The crawler frame of a mining rig is two upright side plates with the chain running round them. This part closes the frame's top and ties the plates together.

Datum: x from the track's middle, y backwards, z up from the ground.
- Side plates: inner faces at x = ±145.95, top edges at z = 400, rear ends at y = 2,050. A mud notch cuts the outer plate's top edge down to z = 345 from y = 1,380 to 1,800.
- The chain's upper run passes above, its rails at z = 416.7.
- A top roller carries it at y = 1,250, z = 356.7: flanges 140 in diameter, 156 long. Its axle is 58 thick out to x = ±100 and tapers to 52 at its ends.
- The front idler, radius 177, is centred at y = 130 and can recoil 40 backwards. Its yoke reaches up to z = 358.
- Stones and wet coal fall from the chain.
- 60 a year.

The roof has to fit under a moving chain, let one roller through and hold two plates apart. A flat piece of S355, plasma-cut and welded along both edges, does all three. Only over the outer plate's mud notch do 420 mm of its edge stay free.

It is 12.7 mm thick. With its top flush with the side plates at 400, it stays 16.7 mm under the rails of a taut chain, and its underside at 387.3 just clears the axle's thick part, which reaches 385.7. The chain must be kept tight enough to sag less than those 16.7 mm before and behind the top roller, or its rails drag on the roof.

The roller's flanges rise above the roof, so there is a window of 220 by 180 mm round them. That leaves 32 mm at each end of the roller and about 27 mm before and behind it, room for dirt to drop through. Corners of 20 mm radius keep the cut from starting cracks.

The plate begins at y = 365, behind the idler even at full recoil, and runs to the frame's rear end.

The part in OpenSCAD (millimetres):

```openscad
// Track roof. x and y are the frame's; z starts at the plate's underside, which lies 387.3 above the ground.

$fn = 96;
eps = 0.01;

T13 = 12.7;
T19 = 19.05;
IDLER_Y = 130;
FRAME_X = 165;
FRAME_Y = [-20, 2050];
FRAME_IN = FRAME_X - T19;
TOP_ROLLER_Y = 1250;
YOKE_Y = IDLER_Y + 195;

module rect(u0, u1, v0, v1, radius = 0) {
    offset(r = radius)
        offset(delta = -radius)
            translate([u0, v0])
                square([u1 - u0, v1 - v0]);
}

difference() {
    linear_extrude(T13)
        rect(-FRAME_IN, FRAME_IN, YOKE_Y + 40, FRAME_Y[1]);

    translate([0, 0, -eps])
        linear_extrude(T13 + 2 * eps)
            rect(-110, 110, TOP_ROLLER_Y - 90, TOP_ROLLER_Y + 90, 20);
}
```
